Joins the two pistons of a tandem air cylinder through a sealed wall.

- Datum: face of the rear piston, z forward. The front piston's face is at z = 59. Each piston is 10 mm thick with an 8.3 mm bore.
- Each piston seals on the rod by an 8 × 1.5 O-ring, 3.8 to 5.8 mm into its bore, in a 10.8 mm recess.
- Rear piston: held by an M8 nut 6.8 mm high; free room ends 19 mm behind the datum.
- Front piston: held by the output rod, which has an 8.3 mm pilot bore 4 mm deep, then M8 thread to 17 mm.
- Wall: bush of 12 mm bore and a seal with lips 11.6 mm across when free. The rod slides 40 mm and enters from behind.
- Both joints 10 N·m. The sliding surface must not be gripped.
- Push 1,257 N at 10 bar; 1,500 a year.

The rod needs a shoulder for each piston but may be no thicker than its bush. So I take a 12 mm body, 59 mm long, and turn an M8 stud on each end. It is stainless 303, ground to 11.97 mm and polished. Both ends taper at 20° to 11.4 mm, small enough to enter the seal's lips.

Each stud begins with a plain 8.27 mm shank, which centres the piston and squeezes the O-ring by 16%. The rear shank stops at 8.5 mm, short of the nut's seat, so the nut can pull tight. The stud ends at 18 mm, inside the free room. The front shank is 13 mm long: it runs through the piston and 3 mm into the output rod, and so lines up the two rods. Its thread then has 7.2 mm of full engagement, after the 0.8 mm end chamfer.

To hold the rod without touching the ground surface, a socket for a 4 mm hexagon key is broached into the rear stud. It serves both joints.

The model, in OpenSCAD:

```openscad
// Link rod.

$fn = 96;

STROKE = 40;
HEAD_T = 14;
BARREL_L = 55;
THREAD_LEAD = 0.8;
LEAD_IN = 0.8;  // where a rod enters its seal
LEAD_ANGLE = 20;
PLAY = 0.03;
BUMPER_T = 2.5;
PISTON_BORE = 8.3;
DISC_T = 6.2;
HUB_H = 2.6;
COVER_T = 1.2;
ROD_SIZE = 12;
STUD_D = 8;
ROOT_R = 0.3;
SHANK_REAR = 8.5;
STUD_REAR = 18;
SHANK_FRONT = 13;  // the front shank runs on into the output rod, and centres it
STUD_FRONT = 22;
KEY = 4.05;
KEY_DEPTH = 4.5;
KEY_CORE = 4.1;
KEY_CORE_DEPTH = 6;
ROD_D = ROD_SIZE - PLAY;
SHANK_D = PISTON_BORE - PLAY;
LEAD_RISE = LEAD_IN * tan(LEAD_ANGLE);
STAGE = HEAD_T + BARREL_L;
PISTON_T = DISC_T + HUB_H + COVER_T;
REAR_PISTON_Z = HEAD_T + BUMPER_T;  // at each end of the stroke both pistons land, each on its own bumper
FRONT_PISTON_Z = 2 * STAGE - BUMPER_T - STROKE;
LINK_Z = REAR_PISTON_Z + PISTON_T;
LINK_L = FRONT_PISTON_Z - PISTON_T - LINK_Z;
eps = 0.01;

// Height of the cone that a 140 degree drill leaves.
function drill_point(d) = d / 2 * tan(20);

// Points of a shank's root fillet, centred at height z, from angle a to angle b.
function root_fillet(z, a, b) = [
    for (i = [0:12])
        let (t = a + (b - a) * i / 12)
        [SHANK_D / 2 + ROOT_R + ROOT_R * cos(t), z + ROOT_R * sin(t)]
];

// A blind drilled hole, from z = 0 up.
module drilling(d, depth) {
    rotate_extrude()
        polygon([[0, -eps], [d / 2, -eps], [d / 2, depth], [0, depth + drill_point(d)]]);
}

// The link with its shanks and studs, turned in one piece.
module turned_rod() {
    r = ROD_D / 2;
    shank_r = SHANK_D / 2;
    stud_r = STUD_D / 2;
    rear = -STUD_REAR;
    front = LINK_L + STUD_FRONT;

    rotate_extrude()
        polygon(concat(
            [
                [0, rear],
                [stud_r - THREAD_LEAD, rear],
                [stud_r, rear + THREAD_LEAD],
                [stud_r, -SHANK_REAR],
                [shank_r, -SHANK_REAR]
            ],
            root_fillet(-ROOT_R, 180, 90),
            [
                [r - LEAD_RISE, 0],
                [r, LEAD_IN],
                [r, LINK_L - LEAD_IN],
                [r - LEAD_RISE, LINK_L]
            ],
            root_fillet(LINK_L + ROOT_R, 270, 180),
            [
                [shank_r, LINK_L + SHANK_FRONT],
                [stud_r, LINK_L + SHANK_FRONT],
                [stud_r, front - THREAD_LEAD],
                [stud_r - THREAD_LEAD, front],
                [0, front]
            ]
        ));
}

module key() {
    translate([0, 0, -eps])
        cylinder(d = KEY / cos(30), h = KEY_DEPTH + eps, $fn = 6);
}

difference() {
    turned_rod();
    translate([0, 0, -STUD_REAR]) {
        drilling(KEY_CORE, KEY_CORE_DEPTH);
        key();
    }
}
```
